If a robot's base axis overruns, this piece is what stops it, from either direction. It sits in a reamed 12 mm hole, 25 mm deep, in the base's top face, 121 mm from the axis. A narrow hole runs on below it for a drift.

A lug on the turning shoulder strikes it 7.5 to 9.5 mm above that face; from 13.5 mm up the lug is set back by 2 mm. The shoulder's wall sweeps past 10 mm inward of the hole's centre. The drive can push with 300 N m about the axis, and that must leave no mark. A crash at full speed brings about 170 J. The piece may be spoiled by that, but it must not snap, and a fitter must be able to renew it. We make 1,500 robots a year, with one in each.

Two cases decide this: an ordinary push that must stay elastic, and a crash that has to be absorbed. The push is 300 / 0.12 = 2.5 kN. At 9.5 mm it bends the pin with 24 N m, and a 12 mm shank has a modulus of 171 mm³, so the stress is about 140 MPa.

For the crash I want a steel that bends a long way before it breaks: 42CrMo4, turned, then hardened and tempered to only 38 HRC. The shank yields fully at roughly 320 N m, so 170 J bends it by about 0.53 rad, some 30°. That is a hand sum and needs a crash test.

The shank keeps one diameter through the base's face, because a groove or step there would start a crack. It is ground 0.03 mm over the hole's size and pressed in for 25 mm, with a tapered lead. The Ø14 head starts above the lug's ridge, so the lug only ever meets the shank.

The model, in build123d:

```python
"""Stop pin."""

import math
from collections import namedtuple
from build123d import *

PITCH = {2: 0.4, 3: 0.5, 4: 0.7, 5: 0.8, 6: 1, 8: 1.25, 10: 1.5, 12: 1.75}
CENTRE = ((0, 0),)


def polar(radius, angle, about=(0, 0)):
    return (about[0] + radius * math.cos(math.radians(angle)), about[1] + radius * math.sin(math.radians(angle)))


STOP_PIN = (12, 18)
STOP_HEAD = (14, 4)
STOP_SUNK = 25
STOP_PRESS = 0.03
WAY = {"+X": Vector(1, 0, 0), "-X": Vector(-1, 0, 0), "+Y": Vector(0, 1, 0), "-Y": Vector(0, -1, 0), "+Z": Vector(0, 0, 1), "-Z": Vector(0, 0, -1)}


def level_plane(way, level):
    """The plane across an axis at a level. Its sketch coordinates are (y, z), (x, z) or (x, y)."""
    return {"X": Plane.YZ.offset(level), "Y": Plane.XZ.offset(-level), "Z": Plane.XY.offset(level)}[way[1]]


def on(way, level, point=(0, 0), turn=0):
    """A place on that plane, with its z along the way and its x at an angle in the sketch."""
    plane = level_plane(way, level)
    along = plane.from_local_coords(polar(1, turn)) - plane.origin
    return Location(Plane(plane.from_local_coords(tuple(point[:2])), along, WAY[way]))


def outline(corners, grow=0):
    """A sketch through corners (u, v, radius)."""
    with BuildSketch() as sketch:
        with BuildLine():
            Polyline(*[c[:2] for c in corners], close=True)
        make_face()
        for u, v, radius in corners:
            if radius:
                fillet(sketch.vertices().sort_by_distance((u, v, 0))[0], radius)
        if grow:
            offset(amount=grow)
    return sketch.sketch


def prism(sketch, way, level, height, taper=0, mode=Mode.ADD):
    """Extrudes a sketch from a level along the way."""
    face = (level_plane(way, level) * sketch).face()
    return extrude(face if face.normal_at().dot(WAY[way]) > 0 else -face, height, taper=taper, mode=mode)


def turned(profile, mode=Mode.ADD):
    """Revolves a profile of (diameter, z) about z."""
    points = [(d / 2, z) for k, (d, z) in enumerate(profile) if (d, z) != profile[k - 1]]
    with BuildSketch(Plane.XZ) as sketch:
        with BuildLine():
            Polyline(*points, close=True)
        make_face()
    return revolve(sketch.sketch.faces(), Axis.Z, mode=mode)


Flat = namedtuple("Flat", "name way level edge height tilt", defaults=(12, 0))
Bore = namedtuple("Bore", "name way level depth d points lead tilt", defaults=(CENTRE, 0, 0))
Drilled = namedtuple("Drilled", "name way level depth d points tilt", defaults=(0,))
Tapped = namedtuple("Tapped", "name way level depth d points tilt fine", defaults=(0, 0))
Reamed = namedtuple("Reamed", "name way level depth d points tilt", defaults=(0,))
BackFace = namedtuple("BackFace", "name way level depth d disc points tilt", defaults=(CENTRE, 0))
BackChamfer = namedtuple("BackChamfer", "name way level depth d points tilt", defaults=(CENTRE, 0))
POINT = 0.182  # height of a 140 degree drill point, in diameters


def pilot(cut):
    """The drill that goes before a tap or reamer, and its full depth."""
    if isinstance(cut, Tapped):
        pitch = cut.fine or PITCH[cut.d]
        return round(cut.d - pitch + 0.01, 1), cut.depth + 2 * pitch
    return (cut.d - 0.2, cut.depth + 1) if isinstance(cut, Reamed) else (cut.d, cut.depth)


def removed(cut):
    """The metal that one machined feature takes away."""
    with BuildPart() as tool:
        if isinstance(cut, Flat):
            prism(outline(cut.edge), cut.way, cut.level, cut.height)
        elif isinstance(cut, (Bore, BackFace)):
            lead = getattr(cut, "lead", 0)
            turned([(0, 0), (cut.d + 2 * lead, 0), (cut.d, -lead), (cut.d, -cut.depth), (0, -cut.depth)])
        elif isinstance(cut, BackChamfer):
            turned([(0, -1), (cut.d + 2 * cut.depth + 2, -1), (cut.d - 2, cut.depth + 1), (0, cut.depth + 1)])
        else:
            drill, deep = pilot(cut)
            turned([(0, 0.5), (cut.d, 0.5), (cut.d, -cut.depth), (drill, -cut.depth), (drill, -deep), (0, -deep - POINT * drill)])
    spots = [Location()] if isinstance(cut, Flat) else [on(cut.way, cut.level, p) for p in cut.points]
    return [Rot(0, cut.tilt, 0) * spot * tool.part.solid() for spot in spots]


def machine(cuts):
    for kinds in ((Flat,), (Bore, BackFace), (BackChamfer, Drilled, Tapped, Reamed)):
        if tools := [tool for cut in cuts if isinstance(cut, kinds) for tool in removed(cut)]:
            add(tools, mode=Mode.SUBTRACT, clean=False)


def stop_pin_profile(stock=0):
    """One diameter through the base's face, with no notch where it bends. The stock is for grinding."""
    (d, top), (head, high) = STOP_PIN, STOP_HEAD
    shaft = d + STOP_PRESS + 2 * stock
    return [(0, -STOP_SUNK), (d - 1, -STOP_SUNK), (shaft, 1 + 2 * stock - STOP_SUNK), (shaft, top - high - 1 + stock), (head, top - high), (head, top - 1), (head - 2, top), (0, top)]


profile = stop_pin_profile()
cuts = ()

with BuildPart() as part:
    turned(profile)
    machine(cuts)

result = part.part
```
